- Left wall of a clothes drawer running on a ball slide. 4,500 a year.
- Datum: inner face, front end, lower edge.
- The slide is 450 mm long. It is screwed to the outer face 85 mm up, with 3.5 mm screws 37, 197 and 389 mm back that reach in 9 mm. It carries 86 N, half of the 100 N of clothes and half of the drawer's own 72 N.
- The front board has two 34 mm cam bolts, 45 and 125 mm up, and a 6 mm dowel 85 mm up, all in the middle of this part's thickness. A 200 N pull on the drawer puts 100 N on this part, more than half of it through them. The cams are 15 mm in diameter.
- The drawer back, 18 mm thick, butts on the inner face from 420 to 438 mm. 4 mm screws enter it 40 and 105 mm up.
- A 6 mm bottom panel enters 5.2 mm, centred about 21 mm up, slid in from the front.
- Room: 15 mm thick, 160 mm high.

Width taken here is lost to the clothes, so I go down to the thinnest board that the joints allow. In 12 mm MDF, the 6 mm dowel and the 7 mm bolt holes in the front edge still have 2.5 mm or more on each side, and the 15 mm cam bores go 9.5 mm deep without showing outside.

The board is as long as the slide, 450 mm, and 145 mm high, which puts 20 mm above the upper bolt. It runs 12 mm past the drawer back. That leaves 21 mm of board behind the back's screws, where a flush end would leave 9 mm.

The bottom's groove is 6.8 mm wide and 6 mm deep, half the thickness, and runs the full length, so one straight router pass cuts it. The slide's pilots stop at 9.5 mm. The screws for the back are countersunk outside, to stay clear of the slide and the case. Only the upper edges, where hands reach in, are rounded, by 1 mm.

The part in CadQuery (millimetres):

```python
"""Left drawer side."""

import cadquery as cq

BOARD = 18
INNER_EASE = 1  # edges that a hand meets inside
GROOVE_D, GROOVE_PLAY = 6, 0.8
SETBACK = 2  # of front rail and slides behind the fronts
WALL = 12
BOX_L = 450
BOX_H = 145
BOX_TAIL = 12
BOX_CAM_Z, BOX_SCREW_Z, BOX_SLIDE_Z = (45, 125), (40, 105), 85
BOTTOM_T = 6
SLIDE_HOLES = (35, 195, 387)
CAM_D = 15
CAM_AT = 34
CAM_DEPTH, BOLT_WAY_D = 9.5, 7  # the Minifix 15 drilling pattern for the 12 mm board
DOWEL_D, DOWEL_L, DOWEL_IN_FACE = 6, 30, 12
BOX_IN_L = BOX_L - BOX_TAIL - BOARD
BOTTOM_Z = BOARD + (BOTTOM_T + GROOVE_PLAY) / 2
SLIDE_SCREW, BOX_SCREW = 3.5, 4
GROOVE_W = BOTTOM_T + GROOVE_PLAY

side = (
    cq.Workplane("XY")
    .box(WALL, BOX_L, BOX_H, centered=False)
    .translate((-WALL, 0, 0))
    .faces(">Z")
    .edges("|Y")
    .fillet(INNER_EASE)
)

# groove for the drawer bottom
groove = cq.Workplane("XY").box(GROOVE_D, BOX_L, GROOVE_W).translate((-GROOVE_D / 2, BOX_L / 2, BOTTOM_Z))
side = side.cut(groove)

# cam bores, from the inner face
side = (
    side.copyWorkplane(cq.Workplane("YZ"))
    .pushPoints([(CAM_AT, z) for z in BOX_CAM_Z])
    .hole(CAM_D, CAM_DEPTH)
)

# cam bolt holes and dowel hole, from the front end
side = (
    side.copyWorkplane(cq.Workplane("XZ"))
    .pushPoints([(-WALL / 2, z) for z in BOX_CAM_Z])
    .hole(BOLT_WAY_D, CAM_AT)
)
side = (
    side.copyWorkplane(cq.Workplane("XZ"))
    .pushPoints([(-WALL / 2, BOX_SLIDE_Z)])
    .hole(DOWEL_D, DOWEL_L - DOWEL_IN_FACE + 1)
)

# slide screw pilots and countersunk screw holes, from the outer face
outside = cq.Workplane("ZY", origin=(-WALL, 0, 0))
side = (
    side.copyWorkplane(outside)
    .pushPoints([(BOX_SLIDE_Z, SETBACK + y) for y in SLIDE_HOLES])
    .hole(round(0.7 * SLIDE_SCREW, 1), 9.5)
)
side = (
    side.copyWorkplane(outside)
    .pushPoints([(z, BOX_IN_L + BOARD / 2) for z in BOX_SCREW_Z])
    .cskHole(BOX_SCREW + 0.5, 2 * BOX_SCREW, 90, WALL)
)

result = side
```
